A plate that holds a wet cloth under the tail of a robot mop and comes off by hand for washing.

Datum: the round robot's vertical axis, x rearward; heights from the floor.

- The cloth is 3 mm thick with its top at 2.5. It clings to four hook tapes, 16 x 40 x 0.8.
- The water tank above has its underside at 8.7, skids down to 5.3 at y ±22, and an outer radius of 157 up to height 17.
- Tank outlets 11.4 across drip at (135, ±48) and (141, 0), ending at 5.7. They may guide the plate.
- Tank magnets, 8 x 3, face down at 7.5, at (118, ±78).
- Ahead of x = 105 the robot's belly is at 8, bevelled up at its edge at 34 degrees from radius 144.5.
- Nothing ahead of x = 60. At the sides keep within radius 160; at the tail a grip may reach 165.
- It carries 10 N, with 6 N of drag, and must slide onto rug edges.
- Yearly need: 50,000.

Magnets hold the plate up well but resist sliding poorly, so I keep the two jobs apart. Magnets opposite the tank's two carry it. Three sleeves, with about 0.25 mm of room round the tank's outlets, take the drag, some 2 N each. The same sleeves lead the water through to the cloth.

It is a shallow ABS tray, injection moulded: stiff, cheap and unharmed by washing. The skin is 2.4 mm, which leaves 0.4 under the tank's skids, and a rim up to 16 stiffens it and hides the gap.

The front starts at x = 73 and slopes at 11 degrees, so it rides onto a rug's edge. The upper face slopes at only 9, which thins the skin to 1.8 at the front edge and leaves 0.6 of room under the belly; an even 2.4 would leave 0.05. The belly also sets the rim's height: ahead of x = 105 a rim up to 16.5 would touch the bevel with its inner top edge, and at 16 that edge stays 0.5 below it.

The tapes lie in pockets 0.8 mm deep, flush with the underside, so the cloth stays flat. A tab 20 mm wide stands 3.9 beyond the plate's body at the tail, for a finger to pull the plate off.

The mould parts at the waist, height 7. The edge also has a small step, four grooves and two pips.

The part in FreeCAD (millimetres):

```python
"""Mop carrier. z = 25 is the floor, so heights above it are z - 25."""

import math

import FreeCAD as App
import Part
from FreeCAD import Vector

R = 160
TOP = 100.5
DRAFT = 0.6
CORNER = 1
BOND = 0.1
TANK_FOOT = 33.7
WICKS = [(135, -48), (141, 0), (135, 48)]
WICK_SEAT = 8
MOP_X = 73
MOP_RAMP_X = 88.7
MOP_RAMP = 11
MOP_RAMP_TOP = 9  # the skin thins toward the front edge, which leaves room under the belly
MOP_Z = (27.5, 41)  # the rim ends below the belly's bevel
MOP_GROOVES = (115, 141)
MOP_WAIST = 32  # where the carrier is widest
MOP_BAND, MOP_PIP_X = 2, 89
MAGNETS, MAGNET_D, MAGNET_T, MAGNET_Z = [(118, 78)], 8, 3, 32.5  # the carrier pulls off by its tab
TAPES, TAPE_SIZE, TAPE_T = [(101, 90), (112, 35)], (16, 40), 0.8
LEFT, RIGHT = -1, 1
SIDES = (LEFT, RIGHT)
ORIGIN, UP = Vector(0, 0, 0), Vector(0, 0, 1)


def tan(degrees):
    return math.tan(math.radians(degrees))


def both(points):
    """Each point on the left and on the right side."""
    return [(x, side * y) for x, y in points for side in SIDES]


def outline(*corners):
    """A polygon in x and z; a third number rounds that corner."""
    points = [Vector(c[0], 0, c[1]) for c in corners]
    bends = []
    for i, corner in enumerate(corners):
        p = points[i]
        if len(corner) < 3:
            bends.append((p, None, p))
            continue
        radius = corner[2]
        a = (points[i - 1] - p).normalize()
        b = (points[(i + 1) % len(points)] - p).normalize()
        half = a.getAngle(b) / 2
        start = p + a * (radius / math.tan(half))
        end = p + b * (radius / math.tan(half))
        middle = p + (a + b).normalize() * (radius / math.sin(half) - radius)
        bends.append((start, middle, end))
    edges = []
    for i, (start, middle, end) in enumerate(bends):
        edges.append(Part.LineSegment(bends[i - 1][2], start).toShape())
        if middle is not None:
            edges.append(Part.Arc(start, middle, end).toShape())
    return Part.Face(Part.Wire(edges))


def rect_prism(x0, x1, y0, y1, z0, z1, draft=DRAFT):
    """A block from z0 to z1 that narrows by its draft on the way."""
    wires = []
    for z in (z0, z1):
        d = abs(z - z0) * tan(draft)
        wires.append(Part.makePolygon([
            Vector(x0 + d, y0 + d, z), Vector(x1 - d, y0 + d, z),
            Vector(x1 - d, y1 - d, z), Vector(x0 + d, y1 - d, z),
            Vector(x0 + d, y0 + d, z)]))
    return Part.makeLoft(wires, True, True)


def disc_prism(d, z0, z1, draft=DRAFT, at=(0, 0)):
    """The same for a disc."""
    height = abs(z1 - z0)
    base, direction = Vector(at[0], at[1], z0), Vector(0, 0, 1 if z1 > z0 else -1)
    if not draft:
        return Part.makeCylinder(d / 2, height, base, direction)
    return Part.makeCone(d / 2, d / 2 - height * tan(draft), height, base, direction)


def across(face, y0, y1):
    """An extrusion along y, for a profile in x and z."""
    return face.translated(Vector(0, y0, 0)).extrude(Vector(0, y1 - y0, 0))


def turned(*profile):
    """A profile (radius, z) revolved about the z axis, with its seam at the back."""
    return outline(*profile).revolve(ORIGIN, UP, 360).rotated(ORIGIN, UP, 180)


def mop_side(lift, front, ramp=MOP_RAMP):
    """Side view of the carrier's underside, lifted."""
    z = MOP_Z[0] + lift
    return (front, z + (MOP_RAMP_X - front) * tan(ramp)), (MOP_RAMP_X, z, 10 - lift), (R + 10, z)


def on_rim(solid, x, side):
    """The solid turned about the z axis to x on the rim."""
    return solid.rotated(ORIGIN, UP, side * math.degrees(math.acos(x / R)))


z0, z1 = MOP_Z
band = across(outline(*mop_side(MOP_BAND, MOP_X + 4), (R + 10, z0 - 1), (MOP_X - 2, z0 - 1), (MOP_X - 2, MOP_WAIST - 0.2)), -R - 5, R + 5)

carrier = turned((0, z0), (R - 0.9, z0), (R - 0.6, MOP_WAIST), (R - 0.8, z1, 0.8), (0, z1))
carrier = carrier.common(across(outline(*mop_side(0, MOP_X), (R + 10, z1 + 0.3), (MOP_X + 13, z1 + 0.3, 20), (MOP_X + 0.3, z1 - 3.2, 5), (MOP_X, MOP_WAIST)), -R - 5, R + 5))
room = across(outline(*mop_side(2.4, MOP_X - 2, MOP_RAMP_TOP), (R + 10, TOP), (MOP_X - 2, TOP)), -R - 5, R + 5)
room = room.common(disc_prism(2 * R - 6, z0, TOP, -DRAFT).rotated(ORIGIN, UP, 180))
carrier = carrier.cut(room).removeSplitter()

# The inside corner between the skin and the rim
corners = []
for edge in carrier.Edges:
    middle = edge.valueAt((edge.FirstParameter + edge.LastParameter) / 2)
    if R - 3.5 < math.hypot(middle.x, middle.y) < R - 2 and z0 + 2.3 < middle.z < MOP_WAIST + 0.5:
        corners.append(edge)
carrier = carrier.makeFillet(CORNER, corners)

carrier = carrier.cut(band.cut(disc_prism(2 * R - 2.6, MOP_WAIST, z0 - 2)))  # step along the lower edge
for end in (z1 + 1, z0 - 1):
    groove = rect_prism(R - 1.1, R + 2, -0.5, 0.5, MOP_WAIST, end, -DRAFT)
    carrier = carrier.cut([on_rim(groove, x, side) for x in MOP_GROOVES for side in SIDES])
carrier = carrier.removeSplitter()
pip = disc_prism(2.2, z0 + MOP_BAND + 0.2, MOP_WAIST, 0, (R - 1.3, 0))
carrier = carrier.fuse([on_rim(pip, MOP_PIP_X, side) for side in SIDES]).removeSplitter()
tab = across(outline((R - 1.5, MOP_WAIST), (R + 3.3, MOP_WAIST), (R + 2.6, MOP_WAIST + 1.5), (R - 1.5, MOP_WAIST + 4.5)), -12, 12)
tab = tab.common(rect_prism(R - 5, R + 5, -10, 10, MOP_WAIST, TOP))
carrier = carrier.fuse(tab).removeSplitter()  # finger tab

# Seats and holes
carrier = carrier.fuse([disc_prism(MAGNET_D + 3.2, z0 + 1, MAGNET_Z - 0.1, at=p) for p in both(MAGNETS)])
carrier = carrier.cut([disc_prism(MAGNET_D + BOND, MAGNET_Z - MAGNET_T, MAGNET_Z, 0, p) for p in both(MAGNETS)])
length, width = TAPE_SIZE[0] + 0.6, TAPE_SIZE[1] + 0.6
carrier = carrier.cut([Part.makeBox(length, width, TAPE_T, Vector(x - length / 2, y - width / 2, z0)) for x, y in both(TAPES)])
carrier = carrier.fuse([disc_prism(WICK_SEAT + 7.6, z0 + 1, TANK_FOOT - 0.1, at=p) for p in WICKS])  # these sleeves fit round the tank's outlets and take the drag
carrier = carrier.cut([disc_prism(WICK_SEAT + 3.9, TANK_FOOT, z0, at=p) for p in WICKS])

result = carrier.removeSplitter()
Part.show(result)
```
